This wheel draws air through a grille and blows it outward through an oil cooling coil wound round it. It sits on the free shaft end of a vacuum pump. Distances are from the shaft's shoulder toward the grille.

- Shaft 31.98 mm across and 34.5 mm long. Its key is 10 mm wide and 28 mm long, centred at 17.5 mm, with its top 19 mm from the axis.
- An M10 screw in the shaft's end, with a 46 mm washer, pulls the wheel against the shoulder.
- Screw heads behind the wheel, 34 to 42 mm from the axis, reach 1.2 mm past the shoulder.
- The coil is 286 mm across inside.
- The grille's inner face is at 83.5 mm, and blades must stay 25 mm from it.
- 1,460 rpm, about 900 m³/h, shaft up to 100 °C.
- 400 a year.

Air has to leave all round, into the coil, so this is a radial wheel. I cast it in sand from aluminium A356. That suits 400 a year and makes hub, plate and blades one piece.

The grille allows 83.5 - 25 = 58.5 mm of depth, and I use 58. The blades' front edges stay as cast, so this depth must be gauged. A diameter of 256 mm leaves 15 mm to the coil. Twelve straight radial blades taper from 6.4 mm at the plate to 4 mm at their tips, which lets the pattern draw. Their front edges slope outward to an eye of 164 mm, where the air enters.

The hub is 35 mm long, half a millimetre more than the shaft, so the washer clamps the hub and not the shaft. The back plate starts 3 mm ahead of the hub's face and clears the screw heads by 1.8 mm. Only the bore of 32.02 mm, the keyway, the hub's faces and the rim are machined.

CAD program (CadQuery, mm):

```python
"""Fan. Blows through the oil coil."""

import math
import cadquery as cq

CAST_R = 3
STOCK = 4
SHAFT_D = 32
HUB_L = 35
KEY_W = 10
HUB_KEYWAY = 3.3

# A radial fan; air enters within eye_d.
d = 256
eye_d = 164
depth = 58
blades = 12
hub_d = 56
hub_l = HUB_L
bore = SHAFT_D + 0.02

FAN_PLATE = (3, 8)
BLADE_T = (6.4, 4)
FAN_FACE_RIM = 3
ALLOY_STOCK = 3

rim, hub, (back, front), (root, tip) = d / 2, hub_d / 2, FAN_PLATE, BLADE_T
foot, heel, knee, top = front - 1, hub - 5, hub_l - 6, hub_l + ALLOY_STOCK
pitch = 360 / blades


def at_blade_root(edge):
    """Whether an edge is where a blade meets the plate or the hub."""
    c = edge.Center()
    r = math.hypot(c.y, c.z)
    off_blade = math.degrees(math.atan2(c.z, c.y)) % pitch - pitch / 2
    return r > heel and abs(off_blade) < 8 and (c.x < knee - 1 or r < hub + 1)


blade = (
    cq.Workplane("XZ", origin=(0, heel, 0))
    .polyline([(foot, -root / 2), (depth, -tip / 2), (depth, tip / 2), (foot, root / 2)])
    .close()
    .extrude(-(rim - heel))
    .intersect(
        cq.Workplane("XY")
        .polyline([(foot, heel), (knee, heel), (knee, hub + 6), (depth, eye_d / 2),
                   (depth, rim - 5.5), (foot, rim - 4)])
        .close()
        .extrude(root, both=True)
    )
)

# Drawn along x from its back plate, with stock on the rim and the hub's faces.
profile = (
    cq.Sketch()
    .polygon([(-ALLOY_STOCK, 0), (-ALLOY_STOCK, hub - 1), (back, hub + 1),
              (back, rim + ALLOY_STOCK), (front, rim + ALLOY_STOCK - 0.2),
              (front, hub + 1), (top, hub), (top, 0), (-ALLOY_STOCK, 0)])
    .vertices(cq.selectors.NearestToPointSelector((back, hub + 1, 0)))
    .fillet(CAST_R)
    .reset()
    .vertices(cq.selectors.NearestToPointSelector((front, hub + 1, 0)))
    .fillet(4)
    .reset()
)
casting = cq.Workplane("XY").placeSketch(profile).revolve(360, (0, 0, 0), (1, 0, 0))
for k in range(blades):
    casting = casting.union(blade.rotate((0, 0, 0), (1, 0, 0), (k + 0.5) * pitch))
casting = casting.edges().filter(at_blade_root).fillet(2.5)

hub_facing = cq.Workplane("YZ", origin=(hub_l, 0, 0)).circle(hub_d / 2 + FAN_FACE_RIM).extrude(STOCK)
envelope = cq.Workplane("YZ").circle(rim).extrude(depth)
shaft = cq.Workplane("YZ").circle(bore / 2).extrude(hub_l)
key_h = bore / 2 + HUB_KEYWAY
keyway = cq.Workplane("YZ").center(0, key_h / 2).rect(KEY_W, key_h).extrude(hub_l)

result = casting.cut(hub_facing).intersect(envelope).cut(shaft.union(keyway))
```
